- Two of these support the vacuum chamber of a drying oven on the floor of its case, one under each side.
- Datum: middle of the case's depth; y rearward.
- Below: a flat steel floor, 587 mm long between its end bends. It rests on castors in rows at y = ±252.5.
- Above: two chamber feet, 50 mm wide, cross each rail at y = -257.5 and 42.5. Their undersides must lie 40 mm above the floor.
- Each foot has an M6 thread over the rail's centre line. The bolt is 12 mm long with a 10 mm hexagon head, and is driven from under the case through an 18 mm hole in the floor.
- Load: take 550 N at each rear foot. The chamber weighs an estimated 91 kg, and the goods 61 kg at 200 N on each of three shelves. Together they are 152 kg, centred about 220 mm behind the front feet: 152 x 9.81 x 220/300/2 = 547 N.
- Indoor air, with some warmth from a chamber at up to 200 °C.
- 2,000 a year.

The 40 mm between floor and feet is a stock size of square tube, so the rail is 40 x 40 x 2 mm box tube in S235, sawn to 560 mm and drilled. That length stops 13.5 mm short of the floor's bend at each end.

Each foot's bolt clamps the upper wall only, through a 7 mm hole. A bolt through both walls would need another 38 mm of length and would squeeze the tube. The lower wall therefore has an 18 mm hole in line with the floor's, so that bolt and socket pass up inside.

These holes make the weakest section. The front foot stands almost over the castors, so the rear one governs. With the rail taken alone between the castor rows, it gives 550 x 295 x 210/505 = 67,500 N mm. Over about 2,300 mm³ left at the holes this is 29 MPa, far below the 235 MPa yield.

The rail is welded to the floor, then powder-coated.

The model, in build123d:

```python
"""Base rail."""

from build123d import *

CASE_Y, BACK_Y = 60, 665  # front and back of the case
YM = (CASE_Y + BACK_Y) / 2
RAIL = 40
RAIL_WALL = 2
RAIL_L = 560
BOLT_HOLE = 7
SOCKET_HOLE = 18
RIB_Y = (105, 255, 405)
CUT = Mode.SUBTRACT


def facing(z_dir, x_dir):
    return lambda x=0, y=0, z=0: Plane((x, y, z), x_dir, z_dir).location


up = facing((0, 0, 1), (1, 0, 0))


def cut(plane, points, d, depth=20):
    """Holes through one wall, at points of the plane that lies on it."""
    with Locations(*[plane * Pos(*p) for p in points]):
        Cylinder(d / 2, depth, mode=CUT)


with BuildPart() as rail:
    with BuildSketch(Plane.XZ):
        RectangleRounded(RAIL, RAIL, 2 * RAIL_WALL)
        offset(amount=-RAIL_WALL, mode=CUT)
    extrude(amount=RAIL_L / 2, both=True)
    for s, d in (1, BOLT_HOLE), (-1, SOCKET_HOLE):
        cut(up(0, -YM, s * RAIL / 2), [(0, y) for y in RIB_Y[::2]], d)

result = rail.part
```
